During homing, a printer's leg runs along x against a push button, which this bracket holds above an aluminium beam. With the datum on the beam's top, below the button's axis and in the plane of its panel face, the axis is at z 25.5 and the plunger's tip at x 11; the button has a 7 mm thread with a 10 mm nut in front, and a 9 mm body that reaches 16 mm behind the panel's face, contacts included; a 6 mm T-slot runs along x at y −3, and a cable post stands beside it from y 7 on. If the signal is missed, the drive pushes toward −x with up to 47 N; the room is indoors, and two brackets are made a year.

The missed signal sets the shape. An upright 3 mm panel alone, 17.5 mm wide, would see 47 × 22.5 / 26.25 = 40 MPa at its foot, close to what printed PETG holds. A 3 mm gusset behind it takes the push in compression.

The gusset stands at the panel's edge, 4.5 mm clear of the button's body, so button and wires go in freely from behind.

The base is 28 mm long and 3 mm thick. Two M3 screws, 8 mm apart on the slot's line, keep it from turning. Its rear edge ends at y 5.5, 1.5 mm from the cable post. The button's hole is 7.3 mm, and the panel's top corners are rounded.

It is printed solid in PETG, standing on its base; at two a year nothing needs a tool.

CAD program (build123d, mm):

```python
"""Switch bracket. Origin on the beam, under the switch's panel face."""

from build123d import *

M3_CLEAR = 3.4
PLAY = 0.3  # on the diameter of the button's hole
BOARD_T = 15
BEAM_H = 20
BEAM_LIFT = 10  # from the printer's base board to the beam's underside
CORE_Y = 10
BELT_H = BEAM_LIFT + BEAM_H / 2  # the beam's mid height above that board
BEAM_Z = BOARD_T + BELT_H
BEAM_TOP = BEAM_Z + BEAM_H / 2
BUTTON_THREAD = 7
BUTTON_PANEL = 3
BRACKET_BUTTON = Vector(-234, -7, 70.5)
BRACKET_L, BRACKET_FRONT, BRACKET_REAR, BRACKET_BASE, BRACKET_CROWN = 28, -12, 5.5, 3, 7
BRACKET_SCREWS = [-23, -15]
CUT = Mode.SUBTRACT
FRONT = Plane.XZ  # x to the right, y up, z toward the viewer


def slab(x0, x1, y0, y1, z0, z1, mode=Mode.ADD):
    with Locations(((x0 + x1) / 2, (y0 + y1) / 2, (z0 + z1) / 2)):
        Box(abs(x1 - x0), abs(y1 - y0), abs(z1 - z0), mode=mode)


def rod(d, z0, z1, at=((0, 0),), on=Plane.XY, mode=Mode.ADD):
    with Locations(*[on.location * Pos(x, y, (z0 + z1) / 2) for x, y in at]):
        Cylinder(d / 2, abs(z1 - z0), mode=mode)


def bore(d, z0, z1, at=((0, 0),), on=Plane.XY):
    rod(d, z0, z1, at, on, CUT)


def outline(points, radius=0):
    with BuildSketch(mode=Mode.PRIVATE) as sketch:
        with BuildLine():
            Polyline(*points, close=True)
        make_face()
        if radius:
            fillet(sketch.vertices(), radius)
    return sketch.sketch


def raised(sketch, z0, z1, on=Plane.XY, mode=Mode.ADD):
    extrude(on.offset(z0) * sketch, amount=z1 - z0, dir=on.z_dir, mode=mode)


high, middle = BRACKET_BUTTON.Z - BEAM_TOP, (BRACKET_FRONT + BRACKET_REAR) / 2
with BuildPart() as bracket:
    slab(-BUTTON_PANEL, 0, BRACKET_FRONT, BRACKET_REAR, 0, high + BRACKET_CROWN)
    fillet(bracket.edges().filter_by(Axis.X).group_by(Axis.Z)[-1], BRACKET_CROWN)
    slab(-BRACKET_L, 0, BRACKET_FRONT, BRACKET_REAR, 0, BRACKET_BASE)
    gusset = outline([(-BUTTON_PANEL, 0), (-BUTTON_PANEL, high - 1), (2 - BRACKET_L, BRACKET_BASE), (2 - BRACKET_L, 0)])
    raised(gusset, -BRACKET_FRONT - BUTTON_PANEL, -BRACKET_FRONT, FRONT)
    bore(BUTTON_THREAD + PLAY, -BUTTON_PANEL, 0, [(0, high)], Plane.YZ)
    bore(M3_CLEAR, 0, BRACKET_BASE, [(x, -CORE_Y - BRACKET_BUTTON.Y) for x in BRACKET_SCREWS])

result = bracket.part
```
